A small diaphragm air pump runs inside a plastic case on a table beside a patient. This part holds it and keeps its vibration out of the case. The origin is on the pump's axis, with x along it and z up.

- Pump: round body 28 mm across, from x = -29.5 to 34.5 mm, 110 g.
- Four posts on the case floor at x = ±11.5, y = ±21.5 mm, each 5.8 mm across.
- Each post has an 8 mm shoulder at z = -1.25 mm. A 9 mm washer is screwed down on its top at z = 1.25 mm.
- The case floor lies at z = -17.8 mm and must not be touched.
- Dry, warmed by the motor.
- Quantity: 20,000 a year.

Only rubber may join pump and case, so the part is one EPDM moulding: a tube that grips the pump, with ears for the posts. It is transfer moulded round a side core, and the ears lie in the plane of the axis, where the mould parts.

The bore is 27.2 mm, so the 28 mm body stretches it by 3% and is held by friction over 34 mm. The wall is 2.9 mm. Stretched over the pump, the tube still clears the floor by about 1 mm.

The ears are 3 mm thick in a gap of 2.5 mm, a squeeze of 17%. The washer stops on the post, so the screw's torque cannot crush them further. Their 5.9 mm holes leave 2.25 mm of rubber round each post. The pump's weight puts only 1.1 N / 4 = 0.27 N on each ear.

The model, in build123d:

```python
"""Pump sleeve."""

from build123d import *

BIG_BOSS = (5.8, 2.3)
PUMP_D = 28
SLEEVE_L = 34
SLEEVE_D = 33
SLEEVE_GRIP = 0.8
EAR_T = 3
EAR_W = 10.4
EARS = [(i * 11.5, j * 21.5) for i in (-1, 1) for j in (-1, 1)]

with BuildPart() as sleeve:
    with BuildSketch():
        with Locations(*[(x, 0) for x, y in EARS if y > 0]):
            SlotCenterToCenter(2 * EARS[-1][1], EAR_W, rotation=90)
        with Locations(*EARS):
            Circle(BIG_BOSS[0] / 2 + 0.05, mode=Mode.SUBTRACT)
    extrude(amount=EAR_T / 2, both=True)
    Cylinder(SLEEVE_D / 2, SLEEVE_L, rotation=(0, 90, 0))
    Cylinder((PUMP_D - SLEEVE_GRIP) / 2, SLEEVE_L, rotation=(0, 90, 0), mode=Mode.SUBTRACT)

result = sleeve.part
```
